Inside a ceramic capsule of 32 mm bore, this ring centres a silicon element and the washers on its lower face. That face is the datum, with heights counted upwards. The element's metal disc is 30 mm across and reaches from 0.4 to 1.9 mm. A coating covers the element's rim from 25.6 to 30 mm diameter and hangs down to -0.5 mm.

The washers sit in a cup 23.4 mm across, from 0 to -0.5 mm, above a 23 mm copper pole that begins at -0.6 mm. A control terminal ends flush in the ceramic bore, its top at -4.05 mm. Up to 1,600 V stands between it and the disc, and the surface path there should be at least 5 mm. The gas is dry nitrogen, at up to 125 °C. Output is 20,000 a year.

The ring has to grip the disc and the ceramic, yet keep its washer collar true. So only six small pips do the gripping. Each is a 1.4 mm ball in the 1.0 mm gap between disc and bore, squeezed by 0.4 mm in all. The skirt that carries them is 0.7 mm thick and clears the disc by 0.05 mm and the ceramic by 0.25 mm.

The collar below is 23.8 mm inside, which leaves the washer cup 0.2 mm of play and the pole 0.4 mm. It touches the element's lower face inside the coating, and a 1 mm web joins it to the skirt.

The skirt is unbroken and as high as the disc. A surface path must climb over its top and down again, about 6.7 mm to the terminal. Silicone insulates and stays elastic at 125 °C. Compression moulding suits the shape, since such small pips strip from the mould. Lead-ins of 0.4 mm help assembly.

CAD program (FreeCAD, mm):

```python
"""Locator ring. z = 0 is the wafer's cathode face: the collar stands on it and centres the washers, the skirt centres the disc."""

import FreeCAD as App
import Part
from FreeCAD import Vector

WAFER_T = 0.4
DISC_T = 1.5
DISC_D = 30
WAFER_FLAT_D = 25.6
COATING_H = 0.5
SILVER_D = 23.4
LOCATOR_D, LOCATOR_WEB, LOCATOR_LEAD_IN, SKIRT_PLAY, COLLAR_PLAY = 31.5, 1, 0.4, 0.05, 0.2
PIPS, PIP_D = 6, 1.4
CERAMIC_BORE = 32

back, collar, skirt, tip = -COATING_H - LOCATOR_WEB, SILVER_D / 2 + COLLAR_PLAY, DISC_D / 2 + SKIRT_PLAY, WAFER_T + DISC_T
section = [
    (collar, back + LOCATOR_LEAD_IN), (collar + LOCATOR_LEAD_IN, back),
    (LOCATOR_D / 2, back), (LOCATOR_D / 2, tip),
    (skirt + LOCATOR_LEAD_IN, tip), (skirt, tip - LOCATOR_LEAD_IN),
    (skirt, -COATING_H), (WAFER_FLAT_D / 2, -COATING_H), (WAFER_FLAT_D / 2, 0), (collar, 0),
]
profile = Part.Face(Part.makePolygon([Vector(x, 0, z) for x, z in section + section[:1]]))
ring = profile.revolve(Vector(0, 0, 0), Vector(0, 0, 1), 360)

pip = Part.makeSphere(PIP_D / 2, Vector(0, -(DISC_D + CERAMIC_BORE) / 4, WAFER_T + PIP_D / 2))
pips = [pip.rotated(Vector(0, 0, 0), Vector(0, 0, 1), 90 + (i + 0.5) * 360 / PIPS) for i in range(PIPS)]

result = ring.multiFuse(pips).removeSplitter()
Part.show(result)
```
